- Rear wall of a glass lifter's steel cabinet, joined to sides 500 mm apart and to floor and roof 717 mm apart. It carries about 15 kg of equipment.
- Datum: centre line (x, right seen from the front) and floor (z), in mm.
- Power unit at (168, 272): M10 screws from behind at z ±44; four 24 mm port bosses, 7 mm long, at ±30, ±24 must pass through.
- Sensor, 30 mm, through the wall at (100, 27).
- M5 feet: pumps at (-145, 252) and (20, 252), ±66, ±32; charger (-145, 362), ±68, ±35.
- M5 feet at x ±40: (-175, 498), (-175, 447), (-65, 470), (50, 470), (170, 492). Earth M5 at (-205, 304).
- Circuit board at (20, 367): M3 at x 0 and ±80, z ±59.
- Equipment is fitted from the front. Outdoors; 20 a year.

One flat plate can close the box and serve as the mounting panel. At 5 mm thick it gives an M5 screw a thread as long as its diameter, so the M5 feet are screwed on from the front with no loose nuts behind. The port bosses are 7 mm long and stand 2 mm proud at the back, where their fittings can seat.

The plate is S355, 500 × 717 mm, and is welded to its four neighbours. The laser cuts the outline and the larger openings: two of 11 mm for the power unit's screws, four of 24.6 mm for its bosses, and one of 30.5 mm for the sensor.

The 23 M5 and six M3 threads are drilled and tapped in a jig, so that equipment fits every cabinet. Powder coating follows welding, with all 29 threads plugged and a spot of 22 mm round the earth thread masked on the front, as the earth terminal needs bare steel.

CAD program (CadQuery, mm):

```python
"""Back plate, seen from the front. X is the brief's x; Y is the brief's z plus 148, as heights here count from the lifter's rotation axis. The rear face is at Z = 0."""

import cadquery as cq

SIDES = (-1, 1)
QUARTERS = [(-1, 1), (-1, -1), (1, 1), (1, -1)]
CLEAR = {3: 3.4, 4: 4.5, 5: 5.5, 6: 6.6, 8: 9, 10: 11, 12: 13.5}
SENSOR_D = 30
SENSOR_Z = 175
TILT_SENSOR_X = 100
HEAD_X = 260
HEAD_BOTTOM = 138
HEAD_TOP = 865
SIDE_T = 10
FLOOR_T = 10
BACK_T = 5
INSIDE_X = HEAD_X - SIDE_T
FLOOR_Z = HEAD_BOTTOM + FLOOR_T
POWER_UNIT_AT = (168, 420)
POWER_UNIT_SCREW_Z = 44
UNIT_PORT = (30, 24)
UNIT_BOSS_D = 24
PUMPS_AT, PUMP_FEET = [(-145, 400), (20, 400)], (66, 32)
CHARGER_AT, CHARGER_FEET = (-145, 510), (68, 35)
FUSE_AT = (-175, 646)
LINE_AT = (-175, 595)
CONTROLLER_AT = (-65, 618)
CONTACTOR_AT = (50, 618)
FOOT_X = 40
FUSE_BOX_AT = (170, 640)
EARTH_AT = (-205, 452)
BOARD_AT = (20, 515)
BOARD_HOLES = [(x, y) for x in (-80, 0, 80) for y in (-59, 59)]


def corners_of(x, y):
    return [(sx * x, sy * y) for sx, sy in QUARTERS]


def moved(centre, points):
    return [(centre[0] + x, centre[1] + y) for x, y in points]


UNIT_SCREW_AT = [(0, s * POWER_UNIT_SCREW_Z) for s in SIDES]
WALL_SCREW_AT = [*(p for c in PUMPS_AT for p in moved(c, corners_of(*PUMP_FEET))), *moved(CHARGER_AT, corners_of(*CHARGER_FEET)),
                 *((x + s * FOOT_X, z) for x, z in (FUSE_AT, LINE_AT, CONTROLLER_AT, CONTACTOR_AT, FUSE_BOX_AT) for s in SIDES)]

plate = (
    cq.Workplane("XY")
    .moveTo(0, (FLOOR_Z + HEAD_TOP) / 2)
    .rect(2 * INSIDE_X, HEAD_TOP - FLOOR_Z)
    .extrude(BACK_T)
    .pushPoints(moved(POWER_UNIT_AT, UNIT_SCREW_AT))
    .circle(CLEAR[10] / 2)
    .cutThruAll()
    .pushPoints(moved(POWER_UNIT_AT, corners_of(*UNIT_PORT)))
    .circle((UNIT_BOSS_D + 0.6) / 2)
    .cutThruAll()
    .pushPoints([(TILT_SENSOR_X, SENSOR_Z)])
    .circle((SENSOR_D + 0.5) / 2)
    .cutThruAll()
    .pushPoints(WALL_SCREW_AT + [EARTH_AT])
    .circle(5 / 2)
    .cutThruAll()
    .pushPoints(moved(BOARD_AT, BOARD_HOLES))
    .circle(3 / 2)
    .cutThruAll()
)

result = plate
```
